Before cans are lowered into a carton, a rectangular ring comes down over it and spreads the flaps. This part is one long side of that ring.

- The ring is 500 x 560 mm outside; this is the 560 mm side. The end members are 30 mm wide and 60 mm high.
- Two 6 mm plates carry the whole ring from one of the long sides, at 153 and 199 mm from its corner.
- If the far side lands on an obstacle, up to 500 N acts there, 470 mm from this member.
- A flap guide is welded along the lower outer edge.
- The ring moves 200 mm up and down, eight times a minute, so it should be light.
- Open cartons and damp cans pass below: no rust, flaking or trapped water.
- 80 pieces a year.

Hanging the ring from one side makes twisting the main load: 500 N x 470 mm = 235 N m. A flat bar or an angle would be soft in that direction. A closed tube is not, so I use 304 rectangular tube, 30 x 60 x 2 mm.

Its wall encloses about 1,620 mm². If this member took all the torque, the shear stress would be 235,000 / (2 x 1,620 x 2) = 36 MPa.

The tube stands with its 60 mm side upright, like the end members. Both ends are mitred at 45 degrees across the 30 mm width. The outer face is then 560 mm long and the inner 500, and the welded corners leave no open ends for water. There are no holes, because everything that joins it is welded. Passivation follows.

CAD program (build123d, mm):

```python
"""Holder side."""

import math
from build123d import *

LEG_WALL = 2
LEG_R = 4
HOLDER = (500, 560)
HOLDER_TUBE = (30, 60)
CUT = Mode.SUBTRACT


def tube(axis, length, w, h, wall, r, mitres=(0, 0)):
    """Hollow section from 0 to length on its axis; a mitre moves the cut along the axis as w grows."""
    plane = {"X": Plane.YZ, "Y": Plane.ZX, "Z": Plane.XY}[axis]
    extra = w if any(mitres) else 0
    with BuildSketch(plane.offset(-extra)) as section:
        RectangleRounded(w, h, r)
        RectangleRounded(w - 2 * wall, h - 2 * wall, r - wall, mode=CUT)
    extrude(section.sketch, amount=length + 2 * extra)
    if extra:
        for place, mitre, keep in ((0, mitres[0], Keep.TOP), (length, mitres[1], Keep.BOTTOM)):
            split(bisect_by=Plane(plane.z_dir * place, z_dir=plane.z_dir - plane.x_dir * math.tan(math.radians(mitre))), keep=keep)


def holder_tube(length):
    """The holder's inside is at +y."""
    tube("X", length - HOLDER_TUBE[0], *HOLDER_TUBE, LEG_WALL, LEG_R, (45, -45))


with BuildPart() as part:
    holder_tube(HOLDER[1])

result = part.part
```
